An electrician on the floor switches this overhead busway unit with a hook stick, pulling either end of the handle through 45 degrees. Turning takes up to about 3.2 Nm, an estimate still to be tested, and the pull may not exceed 100 N.

Datum: the pivot axis at the cover's outer face, x along the handle, z outwards.

- The hub's top is at z 2, with M5 screws coming up at x ±6.
- A padlock lever turns on a stud with a 4 mm tail at x -14, z 11, against a flat face at y -17. At rest the handle must cover the lever's 8 mm hole at x -51, z 11. Raised, the hole's lower edge is at z 23.8 and must be free.
- The legend window begins 85 mm from the pivot. Keep the handle inside that radius.

The stick may pull with 100 N in any direction at an end. The whole unit may also be pulled by the handle with 350 N outwards, spread along it. Used indoors, 3,000 a year, no large press tools.

A hook needs an open edge to enter and the hub needs a flat foot, so the handle is a channel lying on its side: top, one web and foot. It is laser cut from 2 mm DC01, formed, and zinc plated after its nuts are welded on.

Two 19 mm hook holes lie 49 mm from the pivot, where 3.2 Nm takes 3,200 / 49 = 65 N. The foot tapers towards its ends and opens the space under these holes. The length of 127 mm stays inside the window's radius.

The web is also the padlock lever's backing. It reaches x -63.5, so it covers the lever's hole at rest. The top is at z 22, 1.8 mm below the hole when raised.

A 350 N pull bends the top at the web: 350 x 16 / (127 x 2² / 6) = 66 MPa. At an end, 100 N on about 30 mm of bend gives 80 MPa. The foot round the hub, where the whole load gathers, is to be tested.

The two 7 mm holes in the foot centre M5 weld nuts. There is also a 12 mm hole in the middle of the top.

The model, in OpenSCAD:

```openscad
// Handle. About its pivot, on the cover's face.

$fn = 96;

PLATE = 2;
M5_COLLAR = 7;
HANDLE_L = 127;
HANDLE_W = 34;
HANDLE_H = 22;
HANDLE_GAP = 2;
STICK_PITCH = 98;
LOCK_AT = [-14, 11];
HUB_PITCH = 12;
STUD_HOLE = 4.1;

FOOT_END = 14;
BEND = PLATE * 1.5;  // radius of the sheet's centre line
eps = 0.01;

web = (PLATE - HANDLE_W) / 2;
top = HANDLE_H - PLATE / 2;
foot = HANDLE_GAP + PLATE / 2;

// Area within the bends at radius r, open towards +x up to end.
module bend_area(r, end) {
    hull() {
        for (y = [foot + BEND, top - BEND])
            translate([web + BEND, y]) circle(r);
        translate([web + BEND, foot + BEND - r])
            square([end - web - BEND, top - foot - 2 * BEND + 2 * r]);
    }
}

// Section of the bent sheet: top, web and the shorter foot.
module section() {
    difference() {
        bend_area(BEND + PLATE / 2, HANDLE_W / 2);
        bend_area(BEND - PLATE / 2, HANDLE_W / 2 + eps);
        translate([FOOT_END, 0])
            square([HANDLE_W, foot + PLATE / 2 + eps]);
    }
}

module pair(pitch) {
    for (x = [-pitch / 2, pitch / 2])
        translate([x, 0]) children();
}

module foot_cut() {
    // the foot tapers to the ends
    for (side = [0, 1])
        mirror([side, 0])
            polygon([
                [18, FOOT_END],
                [HANDLE_L / 2, -11],
                [HANDLE_L / 2 + eps, -11],
                [HANDLE_L / 2 + eps, FOOT_END + eps],
                [18, FOOT_END + eps]
            ]);
    pair(HUB_PITCH) circle(d = M5_COLLAR);
}

difference() {
    rotate([90, 0, 90])
        linear_extrude(HANDLE_L, center = true) section();

    linear_extrude(HANDLE_GAP + PLATE + eps) foot_cut();

    translate([0, 0, HANDLE_H - PLATE - eps])
        linear_extrude(PLATE + 2 * eps) {
            circle(6);
            pair(STICK_PITCH) circle(9.5);
        }

    translate([LOCK_AT[0], 0, LOCK_AT[1]])
        rotate([90, 0, 0])
            cylinder(d = STUD_HOLE, h = HANDLE_W);
}
```
